The fixed core of a drone's outrunner motor: it holds stator and bearings on a tubular pedestal. Heights count from the pedestal's top; its tube is 88 mm outside, 84 mm inside.

- M4 screws come up from below at (±13, ±36) mm and end 7 mm above the datum.
- Two 15 × 28 × 7 mm bearings: the lower from −1 to 6 mm, its outer ring fixed; the upper from 53 to 60 mm, free to slide on a 1.4 mm spring washer beneath it.
- Stator: 31 mm bore, from 32 to 50 mm, bonded on.
- The spinning bell, 111 mm across, begins 8 mm above the datum.
- Three phase leads pass in an 18 mm bush at (−29.5, 0).
- Loads: 190 N of thrust upward through the lower bearing; 8.7 N·m of torque.
- Open to spray. 480 a year.

Everything but the holes is round about one axis, so this is a turned part, in 6061-T6, anodised.

The lower bearing is pressed from below into a 27.99 mm seat that ends in a shoulder. Thrust pushes the bearing against that shoulder, not out of its seat. The upper seat is 28.02 mm, so the spring washer can move the ring and preload the pair.

The post is 33 mm across and steps to 30.96 mm at 32 mm height. The step sets the stator's height, and the play leaves room for adhesive.

A spigot of 83.6 mm centres the base in the pedestal. The flange rises 4.5 mm, which leaves 3.5 mm under the bell. Its M4 threads run through 6.5 mm of metal, and the torque puts 8.7/(4 × 0.0383) = 57 N on each.

Eight 18 mm windows save 36 g; one takes the lead bush.

The part in build123d (millimetres):

```python
"""Motor base. Z counts from the pedestal's foot, 30 mm below its top."""

import math
from typing import NamedTuple
from build123d import *

LEAD_IN = 0.5
PEDESTAL_D = 88
PEDESTAL_WALL = 2
PEDESTAL_H = 30
MOTOR_SCREWS = [(i * 13, j * 36) for i in (-1, 1) for j in (-1, 1)]
BASE_SPIGOT_Z, BASE_TOP, BASE_POST_D, BASE_WINDOW_R, BASE_WINDOW_D = 28, 34.5, 33, 29.5, 18
STATOR_BORE = 31
STATOR_Z = 62
BEARING_D = 28
BEARING_W = 7
BEARING_ZS = (29, 83)
WAVE_H = 1.4
G14 = 13.16
G14_PITCH = 1.337
G18 = 9.73
G18_PITCH = 0.907
GUARD_THREAD = 14
PITCH = {3: 0.5, 4: 0.7, 5: 0.8, 6: 1, GUARD_THREAD: 1.5, G18: G18_PITCH, G14: G14_PITCH}
Z = Vector(0, 0, 1)


class Drilling(NamedTuple):
    """A hole from its mouth along way. With thread, d is the thread's diameter and depth the tap drill's; lead is the chamfer at its mouth."""

    at: tuple
    way: Vector
    d: float
    depth: float
    through: bool = True
    thread: float = 0
    reamed: bool = False
    lead: float = 0

    @property
    def core(self):
        return round((self.d - PITCH[self.d]) * 10 + 0.01) / 10 if self.thread else self.d


def tapped(at, way, d, length, through=False):
    return Drilling(at, way, d, length if through else round(length + 3 * PITCH[d], 1), through, length)


def rod(at, way, d, length):
    return Solid.make_cylinder(d / 2, length, Plane(at, z_dir=way))


def lead_in(at, way, d, lead=LEAD_IN):
    """The cone that a chamfer takes from a bore's mouth."""
    return Solid.make_cone(d / 2 + lead, d / 2 - lead, 2 * lead, Plane(at, z_dir=way))


def drill(holes):
    """Cuts the holes into the part that is being built."""
    add([rod(h.at, h.way, h.core, h.depth) for h in holes], mode=Mode.SUBTRACT)
    if threads := [rod(h.at, h.way, h.d, h.thread) for h in holes if h.thread]:
        add(threads, mode=Mode.SUBTRACT)
    if mouths := [lead_in(h.at, h.way, h.d, h.lead) for h in holes if h.lead]:
        add(mouths, mode=Mode.SUBTRACT)


def polar(r, angle):
    return r * math.cos(math.radians(angle)), r * math.sin(math.radians(angle))


def ring_of(r, count, start=0):
    return [polar(r, start + 360 * k / count) for k in range(count)]


def outline(corners, plane=Plane.XY):
    """A face through corners (u, v) or (u, v, radius)."""
    points, arcs = [Vector(c[0], c[1]) for c in corners], []
    for k, (p, corner) in enumerate(zip(points, corners)):
        back, on = (points[k - 1] - p).normalized(), (points[(k + 1) % len(points)] - p).normalized()
        r, half = (corner[2] if len(corner) > 2 else 0), math.radians(back.get_angle(on)) / 2
        middle = p + (back + on).normalized() * (r / math.sin(half) - r) if r else p
        arcs.append((p + back * (r / math.tan(half)), middle, p + on * (r / math.tan(half))))
    edges = []
    for (a, m, b), following in zip(arcs, arcs[1:] + arcs[:1]):
        if (a - b).length > 1e-6:
            edges.append(Edge.make_three_point_arc(a, m, b))
        if (following[0] - b).length > 1e-6:
            edges.append(Edge.make_line(b, following[0]))
    face = Face(Wire(edges))
    return plane * (face if face.normal_at().Z > 0 else -face)


def turned(profile):
    """A piece turned about Z from its (r, z) outline."""
    with BuildPart() as piece:
        revolve(outline(profile, Plane.XZ), Axis.Z)
    return piece.part


BASE_HOLES = [tapped((*xy, BASE_SPIGOT_Z), Z, 4, BASE_TOP - BASE_SPIGOT_Z, True) for xy in MOTOR_SCREWS]
BASE_WINDOWS = ring_of(BASE_WINDOW_R, 8)
BASE_END = BEARING_ZS[1] + BEARING_W


def base_profiles():
    """Outside from the foot up; the lower and the upper bearing's seat, each from its mouth inward."""
    spigot, seat_r, way, post = PEDESTAL_D / 2 - PEDESTAL_WALL - 0.2, BEARING_D / 2, BEARING_D / 2 - 1.5, (STATOR_BORE - 0.04) / 2
    outside = [(spigot - 0.5, BASE_SPIGOT_Z), (spigot, BASE_SPIGOT_Z + 0.5), (spigot, PEDESTAL_H), (PEDESTAL_D / 2, PEDESTAL_H), (PEDESTAL_D / 2, BASE_TOP - 1), (PEDESTAL_D / 2 - 1, BASE_TOP),
               (BASE_POST_D / 2, BASE_TOP, 1), (BASE_POST_D / 2, STATOR_Z), (post, STATOR_Z), (post, BASE_END - 0.3), (post - 0.3, BASE_END)]
    lower = [(seat_r + 0.5, BASE_SPIGOT_Z), (seat_r - 0.005, BASE_SPIGOT_Z + 0.5), (seat_r - 0.005, BEARING_ZS[0] + BEARING_W), (way, BEARING_ZS[0] + BEARING_W)]
    upper = [(seat_r + 0.5, BASE_END), (seat_r + 0.01, BASE_END - 0.5), (seat_r + 0.01, BEARING_ZS[1] - WAVE_H), (way, BEARING_ZS[1] - WAVE_H)]
    return outside, lower, upper


outside, lower, upper = base_profiles()
with BuildPart() as base:
    add(turned(outside + upper + lower[::-1]))
    add([rod((*xy, BASE_SPIGOT_Z), Z, BASE_WINDOW_D, BASE_TOP - BASE_SPIGOT_Z) for xy in BASE_WINDOWS], mode=Mode.SUBTRACT)
    drill(BASE_HOLES)

result = base.part
```
